- Job: the car-side half of a mecanum wheel's hub. It takes the drive and shuts in the roller pins.
- Datum: axle at the wheel's middle plane; z toward the car, x toward the first roller, in mm.
- Drive: a hexagonal coupling between z = 2 and 9, 11.8 across flats at its end and 11.95 at z = 9, with crush ribs that take up the play; 0.078 N m at stall. A 2.5 mm screw runs along the axle and clamps the wheel to it, through a cap whose stem, 5.6 across, bears on this half at z = -2.5.
- Nine pins, 2 × 30, at radius 24.4, 40° apart and 45° to the axle. Seen from the car, their near ends lean clockwise. They already stand in the outer half when this one is pushed on.
- Rollers on the pins: 26 long, 11.2 across the middle, 8.1 across the ends.
- The outer half meets it at z = 0, with a hole 9.2 across, flat 3.8 from the axle on the +x side, 2 deep. It takes four 2.2 mm tapping screws at radius 12, at 45° to the x and y axes, and has a moulding gate at radius 8.5, opposite the first roller.
- Screw heads on the car begin at z = 18.9.
- Straight-opening mould; 8,000 a year.

All nine pins must enter at once, so their seats are 2.15 mm wide, 0.15 mm over the pin, and each opens in a funnel. Seats and roller spaces open to the middle plane, which lets the half be moulded in ABS with a straight pull.

The drive enters through a hexagon socket 7 mm deep in a 17 mm boss. It tapers from 12.0 mm at its root to 12.15 mm at its mouth, for release, and a lead-in helps the wheel onto its coupling. At stall the corners, 6.9 mm out, carry 0.078 / 0.0069 = 11 N between them.

A pilot 9 mm across centres the two halves, and its flat allows one position only. It is 2.5 mm high, so it passes right through the other half's 2 mm web. A shallow dimple clears that half's gate mark.

The screw holes are 2.6 mm, so the screws slide here and pull the halves together. The rim ends at z = 14.7, 4.2 mm from the car's screw heads.

The model, in CadQuery:

```python
"""Inner hub left."""

import math
import cadquery as cq

CLEAR_M25 = 2.9
ROLLERS, ROLLER_ANGLE = 9, 45
ROLLER_PITCH_R = 24.4
ROLLER_LENGTH = 26
PIN_D, PIN_LENGTH, PIN_PLAY = 2, 30, 0.15  # the pins are ordered to length within 0.1
PIN_FUNNEL = [(9.4, -0.1), (7, 1.7)]  # leads a pin's end into its seat: height, and how much wider than the seat
LUG_FACE = ROLLER_LENGTH / 2 + 0.3
POCKET_ROWS = [(-24, 6.1), (3, 6), (8, 5.5), (LUG_FACE, 4.6)]  # along the roller, radius of its room
HUB_ROWS = [  # height, radius between lugs, radius of a lug's crest, its angle, its spread behind and ahead
    (-1, 24.4, 29.8, 20.5, 8.7, 8.8),
    (4, 24.1, 29.6, 20.5, 8.5, 8.6),
    (8, 23.7, 29.3, 20.5, 8.2, 8.9),
    (10.5, 23.2, 28.8, 21, 7.8, 8.8),
    (12.3, 22.5, 27.6, 21.5, 7.4, 8.2),
    (13.6, 21.7, 25.7, 22.5, 7.2, 7.8),
    (14.4, 20.8, 23.4, 24, 7.4, 8),
    (14.7, 19.8, 21.4, 25, 7.6, 8.5),
]
HUB_FACE = HUB_ROWS[-1][0]
DISH_R, DISH_FLOOR_R, DISH_LEAD = 16.2, 15.8, 1
WEB, GATE_X, GATE_DIMPLE = 2, -8.5, (4.5, 0.5)
LUG_CORE_ARC, LUG_CORE_WIDTH, LUG_CORE_TOP = [(21.9, 25), (19.8, 36), (19.5, 50)], 2.7, 12.2  # radius and angle of three points
PILOT_D = 9
PILOT_FLAT = 3.7
PILOT_HEIGHT = 2.5
LEAD_IN = 0.4
HUB_SCREW_R = 12
HUB_SCREWS = 4
TAPPING_CLEAR = 2.6
HEX_AF = 12
HEX_BOSS_D = 17
HEX_TOP = 9
ROLLER_WAY = cq.Vector(0, math.sin(math.radians(ROLLER_ANGLE)), math.cos(math.radians(ROLLER_ANGLE)))


def polar(r, angle):
    return r * math.cos(math.radians(angle)), r * math.sin(math.radians(angle))


def roller_plane(along=0):
    return cq.Plane(cq.Vector(ROLLER_PITCH_R, 0, 0) + ROLLER_WAY * along, cq.Vector(1, 0, 0), ROLLER_WAY)


def all_round(shape):
    return [shape.rotate(cq.Vector(0, 0, 0), cq.Vector(0, 0, 1), k * 360 / ROLLERS) for k in range(ROLLERS)]


def hub_section(z, valley, crest, angle, behind, ahead):
    """One scalloped contour of a hub half."""
    points, pitch, steps = [], 360 / ROLLERS, 12
    for k in range(ROLLERS * steps):
        turn = k * pitch / steps
        off = (turn - angle + pitch / 2) % pitch - pitch / 2
        r = valley + (crest - valley) * math.exp(-abs(off / (ahead if off > 0 else behind)) ** 2.6)
        points.append(cq.Vector(*polar(r, turn), z))
    edge = cq.Edge.makeSpline(points, periodic=True, parameters=[float(i) for i in range(len(points) + 1)])
    return cq.Wire.assembleEdges([edge])


def hub_skin():
    """The outside of a hub half: a rounded face that swells into nine teardrop lugs."""
    return cq.Solid.makeLoft([hub_section(*r) for r in HUB_ROWS])


def room_section(along, radius, reach, tail, lean):
    """Across a roller: round over its back, and open to the rim and to the middle plane."""
    x, y = polar(radius, 180 + lean)
    return (
        cq.Workplane(roller_plane(along))
        .moveTo(x, y)
        .threePointArc(polar(radius, 225 + lean / 2), (0, -radius))
        .lineTo(reach, -radius)
        .lineTo(reach, tail)
        .lineTo(x - math.tan(math.radians(lean)) * (tail - y), tail)
        .close()
        .val()
    )


def roller_room():
    """What a hub half leaves free for one roller."""
    return cq.Solid.makeLoft([room_section(along, radius, 16, 16, 2) for along, radius in POCKET_ROWS], True)


def rounded_outline(width, length, radius, back, z=0):
    """A rounded rectangle below the roller's axis that ends at back."""
    outline = cq.Sketch().rect(width, length).vertices().fillet(radius)
    return outline.moved(cq.Location(cq.Vector(ROLLER_PITCH_R, back - length / 2, z)))


def pin_pocket():
    """The seat of a pin's end, open toward the other half, which shuts the pin in."""
    r, tip = (PIN_D + PIN_PLAY) / 2, PIN_LENGTH / 2 + PIN_PLAY
    back = tip * ROLLER_WAY.y + 0.7 * r
    seat = cq.Workplane(roller_plane(tip)).center(0, 4 - r).slot2D(8, 2 * r, 90).extrude(-4)
    bounds = cq.Workplane().placeSketch(rounded_outline(2 * r + 0.1, 10, r, back)).extrude(HUB_FACE)
    funnel = (
        cq.Workplane()
        .placeSketch(*[rounded_outline(2 * r + wider, 3, 0.9, back + wider / 20, z) for z, wider in PIN_FUNNEL])
        .loft(ruled=True)
    )
    return seat.intersect(bounds).union(funnel).val()


def lug_core_section(z, width):
    start, middle, end = [polar(r, angle) for r, angle in LUG_CORE_ARC]
    return cq.Workplane(origin=(0, 0, z)).moveTo(*start).threePointArc(middle, end).offset2D(width / 2).val()


def lug_core():
    """Hollows the rim between two lugs, from the inside."""
    draft = (LUG_CORE_TOP + 0.5) * math.tan(math.radians(0.7))
    return cq.Solid.makeLoft(
        [lug_core_section(LUG_CORE_TOP, LUG_CORE_WIDTH), lug_core_section(-0.5, LUG_CORE_WIDTH + 2 * draft)], True
    )


def hub_hollows():
    """All that a hub half lacks on the side of the rollers."""
    return [*all_round(roller_room()), *all_round(pin_pocket()), *all_round(lug_core())]


def hub_dish():
    below = cq.Workplane().rect(80, 80).extrude(-5)
    inside = (
        cq.Workplane("XZ")
        .polyline([
            (0, WEB), (DISH_FLOOR_R - 0.6, WEB), (DISH_FLOOR_R, WEB + 0.6), (DISH_R, HUB_FACE - DISH_LEAD),
            (DISH_R + DISH_LEAD + 1, HUB_FACE + 1), (0, HUB_FACE + 1),
        ])
        .close()
        .revolve(360, (0, 0, 0), (0, 1, 0))
    )
    return cq.Workplane(obj=hub_skin()).cut(below).cut(inside)


def hub_rim():
    """The dish with its lugs."""
    return hub_dish().cut(cq.Workplane().newObject(hub_hollows()))


def hexagon_loft(z, across_flats, top_z, top_across_flats):
    corner = math.cos(math.radians(30))
    return (
        cq.Workplane(origin=(0, 0, z))
        .polygon(6, across_flats / corner)
        .workplane(offset=top_z - z)
        .polygon(6, top_across_flats / corner)
        .loft(ruled=True)
    )


def hub_pilot():
    """Centres the halves on each other; its flat lets them close one way only."""
    flat = cq.Workplane().center(PILOT_FLAT + PILOT_D / 2, 0).rect(PILOT_D, PILOT_D).extrude(-PILOT_HEIGHT)
    return (
        cq.Workplane()
        .circle(PILOT_D / 2)
        .extrude(-PILOT_HEIGHT)
        .cut(flat)
        .faces("<Z")
        .edges()
        .chamfer(LEAD_IN)
    )


def inner_hub(body):
    """Adds the hexagon socket, the pilot and the screw holes."""
    draft = (HEX_TOP - WEB) * math.tan(math.radians(0.6))
    lead = 2 * LEAD_IN * math.tan(math.radians(30))
    boss = (
        cq.Workplane(origin=(0, 0, WEB))
        .circle(HEX_BOSS_D / 2)
        .extrude(HEX_TOP - WEB, taper=0.6)
        .cut(hexagon_loft(WEB, HEX_AF, HEX_TOP, HEX_AF + 2 * draft))
        .cut(hexagon_loft(HEX_TOP - 2 * LEAD_IN, HEX_AF + 2 * (LEAD_IN - lead), HEX_TOP, HEX_AF + 2 * LEAD_IN))
    )
    dimple = cq.Solid.makeCone(
        GATE_DIMPLE[0] / 2, GATE_DIMPLE[0] / 2 - 0.3, GATE_DIMPLE[1], cq.Vector(GATE_X, 0, 0)
    )
    screws = (
        cq.Workplane()
        .polarArray(HUB_SCREW_R, 180 / HUB_SCREWS, 360, HUB_SCREWS)
        .circle(TAPPING_CLEAR / 2)
        .extrude(2 * WEB, both=True)
    )
    return (
        body.union(boss)
        .union(hub_pilot())
        .cut(cq.Workplane(obj=dimple))  # clears the other half's gate
        .cut(screws)
        .cut(cq.Workplane().circle(CLEAR_M25 / 2).extrude(2 * WEB, both=True))
    )


def make_inner_hub_right():
    return inner_hub(hub_rim())


result = make_inner_hub_right().mirror("XZ")
```
